Join a drone's landing strut to its belly. Datum: the belly's face, with x from the aircraft's centre and heights measured down.
- Belly: four M3 screws from above at x = 46 and 78 mm, y = ±6 mm. Two other screws' heads, 5.7 mm wide, stand out below it at x = 81 mm, y = ±14.5 mm.
- Strut: a 16 mm tube in the plane y = 0, leaning 27° outward. Its axis would meet the belly at x = 43.6 mm; the tube ends 41.5 mm down. It must not slide or turn, yet be replaceable.
- An M3 tie rod to the opposite leg runs along x, 30.4 mm down, and ends in a nut here.
- Passing at y = 0: a 10 mm rail at x = 30, 19.4 mm down, and an 8 mm rod at x = 50, 63.4 mm down. A camera keeps within x = 60 below that.
- Load: 171 N upward at x = 190 mm, 299 mm down, anywhere up to 160 mm fore or aft.
- Outdoors, on wet grass.
- 200 a year.

The leg's loads all turn a corner here, so I mill the bracket in one piece from 6061, as a 20 mm thick profile cut from one side.

The strut enters a 16.1 mm bore, 28 mm deep. A 1.5 mm slit and two M3 screws pinch it, and undo for a new strut. A load at the skid's tip also twists the strut by 171 N x 0.16 m x sin 27° = 12 N m. Friction alone should not hold that, so a 4 mm cross pin goes through both, with about 780 N on each side.

The flange runs from x = 35 to 95 mm. It is 5 mm thick to give the four M3 screws thread. Between flange and bore a window leaves two webs.

The tie's hole meets a sloping face, where a drill would wander. A 6 mm spot face starts it square and leaves 7.5 mm of metal under the nut. The inner side stays 6 mm clear of the rail.

The part in CadQuery (millimetres):

```python
"""Leg bracket. Origin in the mouth of the strut's bore, z up the strut.
The aircraft's own heights count up from the ground, with the belly's face at 299.4."""

import cadquery as cq

ARM_Z = 393                                    # height above the ground from which HULL's heights count
M3_CLEAR = 3.4
SHEET_T = 0.6
HULL = ((0, 73), (50, 67), (85, 54), (105, 41), (122, 20), (128, -4), (123, -35), (111, -66), (96, -93))
BELLY_Z = ARM_Z + HULL[-1][1] - SHEET_T
TRACK, SKID_Z, SPLAY = 380, 12, 27
STRUT_D = 16
MOUTH_S, STRUT_GRIP = 248, 28                  # the bracket's mouth along the strut, and its depth
LEG_W, LEG_BLOCK, LEG_FLANGE, LEG_FLANGE_T, LEG_WEB = 20, (-10.5, 17, 31), (35, 95), 5, 3
LEG_HOLES = [(x, y) for x in (46, 78) for y in (6, -6)]
CROSS_PIN_D = 4
LEG_PIN_Z = 21
TIE_Z = 269
TIE_SEAT = 57
TIE_SPOT_D, TIE_WALL = 6, 7.5                  # a spot face starts the drill square on the bracket's slope, and leaves this wall under the nut
PINCH_X, PINCH_ZS, PINCH_SINK, PINCH_PLAY, SLIT = 12.5, (6, 16), 3.5, 0.1, 1.5
SAW_D, SAW_X, SAW_Z = 40, 25, 10               # round end of the slit

LEG = cq.Location((TRACK / 2, 0, SKID_Z), (0, 1, 0), -SPLAY)
LEG_MOUTH = LEG * cq.Location((0, 0, MOUTH_S))
TIE_SPOT = LEG_MOUTH.inverse * cq.Location((TIE_SEAT - TIE_WALL, 0, TIE_Z), (0, 1, 0), 90)      # in the bracket; z points along the tie to its nut


def in_bracket(x, z):
    """A point of the aircraft's x-z plane as the leg bracket has it."""
    point = (LEG_MOUTH.inverse * cq.Location((x, 0, z))).toTuple()[0]
    return point[0], point[2]


def leg_window():
    left, right, top = LEG_BLOCK
    under = BELLY_Z - LEG_FLANGE_T
    opening = [(left + LEG_WEB, top), (right - LEG_WEB, top), in_bracket(LEG_FLANGE[1] - 3.5, under), in_bracket(LEG_FLANGE[0] + 3.4, under)]
    seat = [in_bracket(*p) for p in ((TIE_SEAT, TIE_Z + 5.5), (TIE_SEAT - 24, TIE_Z + 20), (TIE_SEAT - 24, TIE_Z - 20), (TIE_SEAT, TIE_Z - 20))]
    return (
        cq.Sketch()
        .polygon(opening + opening[:1])
        .polygon(seat + seat[:1], mode="s")     # seat of the tie's nut
        .vertices().fillet(3.5)
        .reset()
    )


def leg_outline():
    left, right, top = LEG_BLOCK
    (inner, outer), under = LEG_FLANGE, BELLY_Z - LEG_FLANGE_T
    points = [(left, 0), (right, 0), (right, top), in_bracket(outer, under), in_bracket(outer, BELLY_Z), in_bracket(inner, BELLY_Z), in_bracket(inner, under)]
    return (
        cq.Sketch()
        .polygon(points + points[:1])
        .vertices(cq.selectors.NearestToPointSelector((right, top, 0))).fillet(6)
        .reset()
        .vertices("<Y").fillet(2)
        .reset()
    )


r = (STRUT_D + PINCH_PLAY) / 2
bore = (
    cq.Workplane("XZ")
    .polyline([(0, 0), (r + 0.5, 0), (r, 0.5), (r, STRUT_GRIP), (0, STRUT_GRIP)])
    .close()
    .revolve(360, (0, 0, 0), (0, 1, 0))
)
slit = (
    cq.Workplane("XZ")
    .center(SAW_X, 0)
    .slot2D(2 * SAW_Z + SAW_D, SAW_D, 90)
    .extrude(SLIT / 2, both=True)
)
side = cq.Workplane("XZ", origin=(0, -LEG_W / 2, 0))
belly = cq.Workplane(cq.Plane(LEG_MOUTH.inverse * cq.Location((0, 0, BELLY_Z))))
tie = cq.Plane(TIE_SPOT)
pinch_screws = [(PINCH_X, z) for z in PINCH_ZS]

bracket = (
    cq.Workplane("XZ")
    .placeSketch(leg_outline())
    .extrude(LEG_W / 2, both=True)
    .cut(cq.Workplane("XZ").placeSketch(leg_window()).extrude(LEG_W / 2, both=True))
    .cut(bore)
    .cut(slit)
)
bracket = (
    bracket.copyWorkplane(side)
    .pushPoints(pinch_screws)       # M3 in the far jaw
    .cboreHole(M3_CLEAR, 6, PINCH_SINK, LEG_W / 2)
    .copyWorkplane(side)
    .pushPoints(pinch_screws)
    .hole(3)
    .copyWorkplane(belly)
    .pushPoints(LEG_HOLES)          # M3
    .hole(3, LEG_FLANGE_T + 1)
    .copyWorkplane(side)
    .pushPoints([(0, LEG_PIN_Z)])
    .hole(CROSS_PIN_D)
    .cut(cq.Workplane(tie).circle(TIE_SPOT_D / 2).extrude(-TIE_SPOT_D))
    .cut(cq.Workplane(tie).circle(M3_CLEAR / 2).extrude(TIE_WALL + 1))
)

result = bracket
```
